When the wire feed stops, a full spool must not run on and spill its wire. A small brake on the spool's spindle sees to that, and this is its rubbing disc.

On the spindle's axis: the spindle stands still, is 19.8 mm in diameter and has a flat 8.5 mm from its centre. The acetal hub turns round it. In the hub's end is a recess 40 mm across with a flat floor, whose bore is 20 mm. Your part lies on that floor. A coil spring, 27 mm outside and of 3 mm wire, presses on it from the other side with about 145 N.

The spring and the nut behind it must not be dragged round, or the nut would work loose. Slow turning, dry, some dust. We build 1,500 robots a year with one brake each.

The disc must rub on the hub yet stay still with the spindle, so its hole copies the spindle's section: 20.1 mm round, with a flat 8.65 mm from the centre. That leaves 0.15 mm of play all round, and the disc can slide along as the plastic wears.

Steel on acetal runs smoothly when dry. DC01 sheet of 2 mm, laser cut, tumbled and zinc plated, is enough.

The outside is 36 mm, 2 mm clear of the recess all round. The spring presses on a narrow ring, and the disc spreads that over about 700 mm², or 0.2 MPa, which is gentle on the acetal. With a friction of about 0.2 at a mean radius of 14 mm, the disc gives 145 × 0.2 × 0.014 = 0.4 N m.

The flat takes that torque at about 5 mm from its middle, so with some 80 N. None of it reaches spring or nut.

The model, in CadQuery:

```python
"""Friction washer."""

import math
import cadquery as cq

FRICTION_T = 2
SPINDLE_FLAT = 8.5

bore_r = 20.1 / 2
flat_x = SPINDLE_FLAT + 0.15
flat_y = math.sqrt(bore_r**2 - flat_x**2)

result = (
    cq.Workplane("XY")
    .circle(36 / 2)
    # D-shaped bore
    .moveTo(flat_x, flat_y)
    .threePointArc((-bore_r, 0), (flat_x, -flat_y))
    .close()
    .extrude(FRICTION_T)
)
```
